Four of these reach under the ends of a loaded tray and carry it through the air. Datum: the outer face of a gripper leg, at the leg's lower end, measured inwards.

- The leg is a tube, 60 mm in that direction and 50 mm wide. It stands on the part and is joined to it for good.
- A plastic pad, 50 mm wide, stands inside the leg with its face at 89 mm, where the tray's end rests. Two M6 screws at 75 mm, 13 mm to either side of the middle, reach 10.4 mm below it.
- At least 35 mm must lie under the tray, and the free height there is 40 mm.
- If the tray rocks on two corners, one part takes about 1 kN, lift included.
- Yearly need: 160.

Flat bar of 50 × 20 mm already has the leg's width, so this part needs only sawing, two threads and a blunted toe. It is S235, which welds readily to the leg. But the seam on the leg's inner face needs room: a fillet to suit the leg's 3 mm wall stands out 3 mm, and the pad's back is only 1 mm from the leg. A square-edged pad would overlap the seam by 2 mm and not sit flat. So the pad's designer is asked for a 4 mm chamfer along its lower edge on that side, which clears the seam by 1.4 mm.

The top reaches 128 mm in from the leg's outer face, which puts 39 mm under the tray. The toe is sawn at 45°, so the underside ends at 110 mm. Run out to the top, at 130 mm, this cut would leave a sharp edge across the toe, which can cut a hand at the gripper. So the tip is ground back by 2 mm to a blunt face, and deburred.

With 1 kN right at the tip, the bar sees 20 MPa at the leg's inner face. At the two M6 holes, where 38 mm of width is left, it sees 21 MPa. Strength would allow a thinner bar, but 20 mm gives the pad's screws their full 10.4 mm of thread with metal to spare. It still takes only half of the 40 mm under the tray.

CAD program (build123d, mm):

```python
"""Hook. Built from the leg's outer face; the toe is bevelled underneath and blunt at its tip."""

import math
from build123d import *

TUBE_W = 50
JAW_TUBE = 60
HOOK_L = 120
HOOK_T = 20
HOOK_BEVEL = 45
HOOK_REACH = 128  # 2 short of where the bevel would meet the top in a sharp edge
JAW_PAD_T = 30
JAW_PAD_SCREW = 13
UP = (0, 0, 1)
UNDER = (Align.CENTER, Align.CENTER, Align.MAX)


def pair(half, centre=0):
    return (centre - half, centre + half)


def grid(xs, ys, zs):
    xs, ys, zs = (v if isinstance(v, (tuple, list)) else (v,) for v in (xs, ys, zs))
    return [Vector(x, y, z) for x in xs for y in ys for z in zs]


def seats(spots, way):
    """A place at each spot, with its z along the way that the face looks."""
    return [Plane(spot, z_dir=way).location for spot in spots]


def holes(spots, way, d, depth):
    with Locations(*seats(spots, way)):
        Cylinder(d / 2, depth, align=UNDER, mode=Mode.SUBTRACT)


def mitre(at, outward):
    """Saws off what lies beyond a slanted plane."""
    split(bisect_by=Plane(at, z_dir=outward), keep=Keep.BOTTOM)


with BuildPart() as hook:
    Box(HOOK_REACH, TUBE_W, HOOK_T, align=(Align.MAX, Align.CENTER, Align.MAX))
    mitre((-HOOK_L, 0, -HOOK_T / 2), (-1, 0, -math.tan(math.radians(HOOK_BEVEL))))
    holes(grid(-JAW_TUBE - JAW_PAD_T / 2, pair(JAW_PAD_SCREW), 0), UP, 6, HOOK_T)

result = hook.part
```
